The arm of a printing machine is an open steel channel in which a carriage runs to and fro on a toothed belt. Behind the carriage's travel a cross member must hold the channel's sides together and stop the carriage if it overruns.

Datum: the middle of the arm's top face, in mm.
- Sides: 19 thick, outer faces at ±104.8, with M6 threads 15 deep at ±95.25.
- Belt: it passes underneath, 5 below the top face, and is laid in from above.
- Dampers: two, 17 diameter and 16 long, with M4 x 8 studs. They face the carriage at ±52, 9.4 above the top face.
- Overrun: 11 J on the pair, over a damper stroke of 7. Take the peak force as twice the mean.
- A sheet cover stands on two posts with M6 studs, 11 long, at ±30. It leaves 75 of height.
- One per machine, 200 a year.

An overrun sets the strength. The mean force is 11 J / 7 mm = 1.57 kN, so the peak is 3.1 kN, or 1.57 kN on each damper. Each damper stands 43 mm from the nearer screw, and the bar bends by 1.57 kN x 43 mm = 68 N m. At the damper's hole, the weakest section, that gives about 70 N/mm², which S235 takes easily.

I use 19.05 mm square bar, sawn to the arm's width of 209.55 mm. The height gives each 17 mm damper a full seat, and the flat underside leaves the belt its 5 mm.

Two M6 screws hold the bar to the arm's sides, with their heads sunk 6.5 mm. A welded bar would be in the way when the belt is laid in. The posts screw into M6 threads that go right through, and the dampers into M4 threads 10 mm deep in the front face.

Sawing, drilling, counterboring and tapping are all it needs. It is painted with the arm's colour.

The part in CadQuery (millimetres):

```python
"""Tie bar.

The origin is the middle of the bar's top face, 19.05 above the arm's top face; the carriage is toward -y.
ARM_LOW, ARM_TOP, TIE_TOP and BUFFER_Z are heights above the arm's pivot axis.
"""

import cadquery as cq

SIDES = (-1, 1)
INCH = 25.4
PLATE_19 = 19.05
CLEAR = {3: 3.4, 4: 4.5, 5: 5.5, 6: 6.6, 8: 9, 10: 11, 12: 13.5, 16: 17}
PITCH = {3: 0.5, 4: 0.7, 5: 0.8, 6: 1, 8: 1.25, 10: 1.5, 12: 1.75, 16: 2}
CAP_HEAD = {3: (5.5, 2.5), 4: (7, 3), 5: (8.5, 4), 6: (10, 5), 8: (13, 6), 10: (16, 8), 16: (24, 14)}  # diameter, key
ARM_W = 8.25 * INCH
ARM_LOW = 67
ARM_TOP = ARM_LOW + 1.875 * INCH
TIE_D = 0.75 * INCH
TIE_TOP = ARM_TOP + PLATE_19
SIDE_XS = [s * (ARM_W - PLATE_19) / 2 for s in SIDES]
TIE_SINK = 6.5
BUFFER_XS = (-52, 52)
BUFFER_Z = 124
COVER_POST_XS = (-30, 30)


def core_size(d, pitch):
    return round(d - pitch + 0.01, 1)


def tap(body, d, points, depth):
    """A blind thread, over a core hole that is three pitches deeper."""
    pitch = PITCH[d]
    return (
        body.pushPoints(points)
        .hole(core_size(d, pitch), depth + 3 * pitch)
        .pushPoints(points)
        .hole(d, depth)
    )


bar = (
    cq.Workplane("XY", origin=(0, 0, -PLATE_19))
    .box(ARM_W, TIE_D, PLATE_19, centered=(True, True, False))
    .faces(">Z")
    .workplane(origin=(0, 0, 0))
    .pushPoints([(x, 0) for x in SIDE_XS])
    .cboreHole(CLEAR[6], CAP_HEAD[6][0] + 1, TIE_SINK)
    .pushPoints([(x, 0) for x in COVER_POST_XS])
    .hole(6)
)
bar = tap(
    bar.faces("<Y").workplane(origin=(0, -TIE_D / 2, 0)),
    4,
    [(x, BUFFER_Z - TIE_TOP) for x in BUFFER_XS],
    10,
)

result = bar
```
